- Idle wheel under the floor of a pool-cleaning robot. It touches only when the robot crosses a raised drain cover, and carries the base over it.
- Turns on a fixed steel pin, 4 mm across and 16 mm long. Datum: the pin's axis.
- The axis lies 31 mm above the pool floor and 7 mm above the underside of the robot's base. On a flat floor the wheel should hang 3 to 5 mm clear.
- It runs in a pocket 8.2 mm wide at the axis, with a radius of 28.5 mm round it. From 2 to 4.2 mm below the axis it passes between the arms of the fork that holds the pin, which stand 8 mm apart.
- Worst load: the robot's whole weight on one wheel, 56 N.
- Runs wet, without grease, in chlorinated water with some sand, 0 to 45 °C.
- 120,000 a year.

A radius of 27 mm leaves 4 mm to the pool floor and 1.5 mm to the pocket, and the wheel stands 20 mm out of the base.

Acetal runs on a wet steel pin without grease and takes up little water. The hub is 7.3 mm long, so 56 N presses on the pin with 56 / (4 × 7.3) = 1.9 MPa. It leaves 0.45 mm to each side of the pocket and 0.35 mm to each arm of the fork. The bore is 4.24 mm at its middle and opens slightly toward both ends, as the core pins need.

Between hub and rim the web is only 2.4 mm thick, which keeps the moulding thin and quick to cool. The rim is 5.6 mm wide, with rounded edges.

The wheel is the same on both sides, so it can't be fitted the wrong way round. It is injection moulded, parted on its middle plane and gated on the tread.

CAD program (build123d, mm):

```python
"""Small wheel."""

from build123d import *

ROLLER_R = 27
ROLLER_W = 5.6
ROLLER_PIN = (4, 16)
POCKET_W = 8.4


def face(points, plane=Plane.XZ):
    """A flat outline through (a, b), or (a, b, corner radius)."""
    clockwise = sum(p[0] * q[1] - p[1] * q[0] for p, q in zip(points, [*points[1:], points[0]])) < 0
    shape = Face(Wire.make_polygon([(p[0], p[1], 0) for p in (points[::-1] if clockwise else points)]))
    for a, b, *radius in points:
        if radius:
            shape = shape.fillet_2d(radius[0], [shape.vertices().sort_by_distance((a, b, 0))[0]])
    return plane * (shape if shape.normal_at().Z > 0 else -shape)


half, hub = ROLLER_W / 2, POCKET_W / 2 - 0.55
bore = ROLLER_PIN[0] / 2 + 0.12
side = [(bore + 0.08, hub), (4.6, hub), (4.8, 1.2), (ROLLER_R - 3.5, 1.2), (ROLLER_R - 3.2, half), (ROLLER_R - 0.1, half - 0.3, 1.7)]
with BuildPart() as wheel:
    revolve(face([(bore, 0), *side, (ROLLER_R, 0), *((r, -z, *more) for r, z, *more in side[::-1])]), Axis.Z)

result = wheel.part
```
